Please design the block that joins a gas meter's body to the customer's pipe. We need 4,000 a year, two per meter.

Take the gas axis at the joint face as datum, x outward, z up. The body has a 30 mm bore, with a seat 35 mm across and 1.5 mm deep for a 29 x 2 O-ring, and M5 threads 15.5 mm deep at y ±19, z ±17. A spring in the bore must find its stop 4 mm inside the joint face, round a 26 mm clear passage; it pushes with up to 105 N. Outside comes a G 1/2 male adaptor with up to 14 mm of thread and a bonded washer 28.6 mm across.

A plastic cover sits on top at z = 23.5, held by M3 x 8 screws through 3 mm at x = 7.5, y ±13.5. The underside is level with the body's, at z = -23.5. Pressure is 8 bar, 12 at proof, with dry gases including oxygen. Stay within 28 mm outward and 60 mm wide, and under 150 g.

At 12 bar the joint carries 1.2 MPa on a 35 mm circle, 1,155 N, and the spring adds up to 105 N. That makes 1,260 N, or 315 N a screw. Aluminium 6061-T6 takes that easily and keeps the block near 97 g. It is milled from bar and anodised, then degreased for oxygen and bagged, since cutting oil left in the port's thread could catch fire.

A spigot 29.9 mm across and 4 mm long centres the block, stops the spring and carries the O-ring, stretched by 3% so that it stays on during fitting. Spigot and seal face are cut in one set-up, so they are square to each other.

The block is 19 mm thick. M5 x 25 screws in 6 mm counterbores then grip 13 mm and reach 12 mm into the body, and their heads lie below the end face. The counterbores leave the washer's land whole, but only 1 mm of wall to the block's sides. The port is threaded for the full 19 mm and opens through a 45° cone to 26 mm, so the tap runs out freely. Two blind M3 threads, 8 mm deep, hold the cover.

The part in FreeCAD (millimetres):

```python
"""End block. The joint face lies at x = 0 and the port at x = END_L."""

from math import radians, tan
import FreeCAD as App
import Part
from FreeCAD import Vector

M3 = 3
M3_PITCH = 0.5
M3_THREAD = 8
M3_DRILLED = 9
M5_CLEAR = 5.5
PORT_D = 20.955
PORT_MOUTH = 21.5
DRILL_POINT, EDGE_BREAK = 140, 0.3
END_L, END_W, END_H, END_R, END_CHAMFER = 19, 50, 47, 1, 0.5
BOLT_Y, BOLT_Z, CBORE_D, CBORE_DEPTH = 19, 17, 10, 6
BOLTS = [(y, z) for y in (-BOLT_Y, BOLT_Y) for z in (-BOLT_Z, BOLT_Z)]
SPIGOT_D, SPIGOT_L = 29.9, 4
FLOW_D = 26
BODY_L = 64
HEAD_SCREW_X, HEAD_SCREW_Y = 39.5, 13.5
HEAD_SCREWS = [(x, y) for x in (-HEAD_SCREW_X, HEAD_SCREW_X) for y in (-HEAD_SCREW_Y, HEAD_SCREW_Y)]
X_AXIS, Z_AXIS = Vector(1, 0, 0), Vector(0, 0, 1)


def drill_point(d):
    return d / 2 / tan(radians(DRILL_POINT / 2))


def revolved(points, axis):
    """The solid that a closed profile sweeps around an axis through the origin."""
    profile = Part.Face(Part.makePolygon(points + points[:1]))
    return profile.revolve(Vector(0, 0, 0), axis, 360)


def tapped_hole(d, pitch, thread, drilled):
    """The room of a blind thread under z = 0, with its countersink and drill point."""
    core = (d - pitch) / 2
    points = [(0, 0), (0, -drilled - drill_point(d - pitch)), (core, -drilled), (core, -thread),
              (d / 2, -thread), (d / 2, -EDGE_BREAK), (d / 2 + EDGE_BREAK, 0)]
    return revolved([Vector(x, 0, z) for x, z in points], Z_AXIS)


cone = (FLOW_D - PORT_D) / 2
block = Part.makeBox(END_L, END_W, END_H, Vector(0, -END_W / 2, -END_H / 2))
# The long edges have their centres at mid-length, those of the end faces do not
block = block.makeFillet(END_R, [e for e in block.Edges if abs(e.CenterOfMass.x - END_L / 2) < 0.01])
block = block.makeChamfer(END_CHAMFER, [e for e in block.Edges if abs(e.CenterOfMass.x - END_L / 2) > 0.01])

# Spigot, which also carries the O-ring
spigot = Part.makeCylinder(SPIGOT_D / 2, SPIGOT_L, Vector(-SPIGOT_L, 0, 0), X_AXIS)
spigot = spigot.makeChamfer(EDGE_BREAK, [e for e in spigot.Edges if e.CenterOfMass.x < -SPIGOT_L + 0.01])
block = block.fuse(spigot).removeSplitter()

# G 1/2 port, whose bonded washer seals on the end face
port = [(-SPIGOT_L, 0), (END_L, 0), (END_L, PORT_MOUTH / 2), (END_L - (PORT_MOUTH - PORT_D) / 2, PORT_D / 2),
        (cone - SPIGOT_L, PORT_D / 2), (-SPIGOT_L, FLOW_D / 2)]
block = block.cut(revolved([Vector(x, y, 0) for x, y in port], X_AXIS))

for y, z in BOLTS:
    block = block.cut(Part.makeCylinder(M5_CLEAR / 2, END_L, Vector(0, y, z), X_AXIS))
    block = block.cut(Part.makeCylinder(CBORE_D / 2, CBORE_DEPTH, Vector(END_L - CBORE_DEPTH, y, z), X_AXIS))

for x, y in HEAD_SCREWS:
    if x > 0:
        hole = tapped_hole(M3, M3_PITCH, M3_THREAD, M3_DRILLED)
        block = block.cut(hole.translated(Vector(x - BODY_L / 2, y, END_H / 2)))

result = block
Part.show(result)
```
